Pinned to a car's pillar, this arm guides, holds and stops the door. Take the door's hinge axis as origin: the 8 mm pillar pin lies 94.3 mm out, in a fork 22.5 mm wide, and swings from 23° with the door shut to 83° fully open. Inside the door a fixed 15 mm roller has its centre 62.5 mm out at -2°. A second 15 mm roller, on a 43 mm lever pivoted 114.6 mm out at -21° on a 6.8 mm rivet, presses from the far side with 235 to 430 N and can lift about 7 mm. Both rollers sit in forks 21 mm wide inside. The arm must give at least two holds, draw the door in over the last 5°, and at full opening catch the sprung roller with 3.8 kN, which puts 5.3 kN on the pillar pin. It works greased in damp and dust, and 40,000 are made a year.

One edge only guides, so it is an arc of 70 mm radius about the hinge: the fixed roller follows it at every angle. The other edge has three notches, about 18.3 mm from the smooth edge, between crests at about 25 mm. Notch radii of 8.5 and 9 mm let the 15 mm roller settle at the bottom. Past the last crest a long hollow ramp draws the door shut.

The far end is a hook that closes round the roller, so the stop load runs along the lever and can't swing it out. The hook's tip clears the rivet by 2 mm. Its neck, about 9 mm deep, bends at roughly 150 MPa.

The eye is 22 mm long and the arm 12 mm thick, which suits a flat drop forging in 42CrMo4, hardened and tempered, with 5° of draft. Both tracks and the 8.1 mm bore are cut in one set-up, which keeps their spacing true.

The part in CadQuery (millimetres):

```python
"""Cam arm. The origin is the lever's pivot; the door's hinge lies at DOOR_AXIS."""

from math import acos, atan2, cos, degrees, dist, radians, sin, tan
import cadquery as cq


def polar(origin, length, angle):
    return origin[0] + length * cos(radians(angle)), origin[1] + length * sin(radians(angle))


def bearing(a, b):
    return degrees(atan2(b[1] - a[1], b[0] - a[0]))


PIVOT = (0, 0)
ROLLER_D = 15
TRACK_R = 70  # the arm's smooth edge
DOOR_AXIS = (-107, 41)  # the door's hinge, taken as the centre of the smooth edge
LEVER_LENGTH, LEVER_ANGLE = 43, 105
DETENT = polar(PIVOT, LEVER_LENGTH, LEVER_ANGLE)
ARM_THICKNESS, EYE, EYE_D, EYE_LENGTH, NECK_D = 12, (-59.5, 122.5), 16, 22, 15
BOSS_FOOT, BOSS_SKIRT, BOSS_BLEND, BOSS_EDGE_R = (7, 7.5), (14, 4), 3, 1  # the eye's boss: radius and height
EYE_BORE, EYE_CHAMFER = 8.1, 0.3  # for the 8 mm pillar pin
STOCK, DRAFT, FORGED_R = 1.2, 5, 2
NOTCH_R, KNEE_R, KNEE_ANGLE, HEEL_ANGLE = 8.5, 4, 47, -29
RAMP, RAMP_R, RAMP_STOCK = (-17, 113), 28, 1.5  # its stock runs out toward the neck
HOOK_TIP, HOOK_TIP_R = (-11.5, -6.5), 2.5  # it passes the pivot rivet by 2
LOBE_ARCS = [  # centre and radius, hollow ones negative, joined by tangents
    (HOOK_TIP, HOOK_TIP_R),
    ((-14, 3.5), -ROLLER_D / 2 - 0.1),  # the hook's seat, set deep to close round the detent roller and stop the door
    ((-14.5, 12.5), -NOTCH_R),  # third notch
    ((-18.5, 28.5), 5.5),
    (polar(DETENT, NOTCH_R - ROLLER_D / 2, bearing(DOOR_AXIS, DETENT)), -NOTCH_R),  # second notch
    ((-19.5, 55.5), 7),
    ((-14.5, 71), -9),  # first notch
    ((-25.5, 82.5), 3.5),
    (RAMP, -RAMP_R),  # closing ramp
    (EYE, EYE_D / 2 + 0.5),  # the cut fades into the neck, and ends clear of the eye
]
LOBE_ENDS = (-90, 40)  # the way that the cut faces where it ends, at the hook and at the eye
FORGED_ARCS = [
    (EYE, NECK_D / 2),
    (polar(DOOR_AXIS, TRACK_R - STOCK + KNEE_R, KNEE_ANGLE), KNEE_R),
    (DOOR_AXIS, STOCK - TRACK_R),  # smooth edge
    (polar(DOOR_AXIS, TRACK_R - STOCK + KNEE_R, HEEL_ANGLE), KNEE_R),
    ((-20, 16), 25),  # back of the stop hook
    (polar(HOOK_TIP, STOCK, 50), HOOK_TIP_R + STOCK / 2),
    *[(centre, r + STOCK) for centre, r in LOBE_ARCS[1:-2]],
    (polar(RAMP, RAMP_STOCK, 90), -RAMP_R),
]


def outline(corners):
    """A sketch from corners (x, y) or (x, y, radius)."""
    points = [c[:2] for c in corners]
    sketch = cq.Sketch().polygon([*points, points[0]])
    for x, y, radius in (c for c in corners if len(c) == 3):
        sketch = sketch.vertices(cq.selectors.NearestToPointSelector((x, y, 0))).fillet(radius).reset()
    return sketch


def tangent(arc, onward):
    """The way that the outline faces between two of its arcs."""
    (a, ra), (b, rb) = arc, onward
    return bearing(a, b) - degrees(acos(round((ra - rb) / dist(a, b), 9)))


def arc_path(arcs, ends):
    """Start, end and signed radius of each arc, anticlockwise round the arm."""
    ways = [ends[0], *map(tangent, arcs, arcs[1:]), ends[1]]
    return [(polar(centre, r, first), polar(centre, r, last), r) for (centre, r), first, last in zip(arcs, ways, ways[1:])]


def arc_outline(path, corners=()):
    """An outline of arcs joined by lines, closed through the corners."""
    here = path[0][0]
    profile = cq.Workplane("XY").moveTo(*here)
    for start, end, r in path:
        if dist(here, start) > 0.001:
            profile = profile.lineTo(*start)
        profile = profile.radiusArc(end, -r)
        here = end
    for corner in corners:
        profile = profile.lineTo(*corner)
    return profile.close()


def eye_turning(corners):
    """A solid turned about the eye's axis, from corners (radius, height)."""
    return (
        cq.Workplane("XZ", origin=(*EYE, 0))
        .placeSketch(outline(corners))
        .revolve(360, (0, 0, 0), (0, 1, 0))
    )


def arm_forging():
    """The arm as forged, lying flat, with stock on its tracks and on the eye's ends."""
    top, closing = EYE_LENGTH / 2 + STOCK, tangent(FORGED_ARCS[-1], FORGED_ARCS[0])
    path = arc_path(FORGED_ARCS, (closing, closing))
    # Skirt, within the neck's flanks
    skirt = eye_turning(
        [(0, 0), (BOSS_SKIRT[0], 0), BOSS_SKIRT, (*BOSS_FOOT, BOSS_BLEND), (BOSS_FOOT[0], EYE_LENGTH / 2), (0, EYE_LENGTH / 2)]
    ).intersect(arc_outline(path).extrude(top, taper=DRAFT))
    # Eye
    eye = eye_turning(
        [(0, 0), (EYE_D / 2, 0), (EYE_D / 2 - top * tan(radians(DRAFT)), top, BOSS_EDGE_R), (0, top)]
    )
    half = (
        arc_outline(path)
        .extrude(ARM_THICKNESS / 2, taper=DRAFT)
        .faces(">Z")
        .edges()
        .fillet(FORGED_R)
        .union(skirt.union(eye))
    )
    return half.union(half.mirror("XY"))


# Smooth and lobed tracks
smooth_track = cq.Workplane("XY").moveTo(*DOOR_AXIS).circle(TRACK_R).extrude(EYE_LENGTH, both=True)
lobed_track = arc_outline(
    arc_path(LOBE_ARCS, LOBE_ENDS), [(0, EYE[1]), (0, HOOK_TIP[1] - HOOK_TIP_R)]
).extrude(EYE_LENGTH, both=True)
arm = arm_forging().cut(smooth_track).cut(lobed_track)

# Eye
arm = arm.intersect(cq.Workplane("XY").box(300, 300, EYE_LENGTH))
bore = cq.Workplane("XY").moveTo(*EYE).circle(EYE_BORE / 2).extrude(EYE_LENGTH, both=True)
arm = (
    arm.cut(bore)
    .edges("%CIRCLE")
    .filter(lambda e: abs(e.radius() - EYE_BORE / 2) < 0.001)
    .chamfer(EYE_CHAMFER)
)

result = arm
```
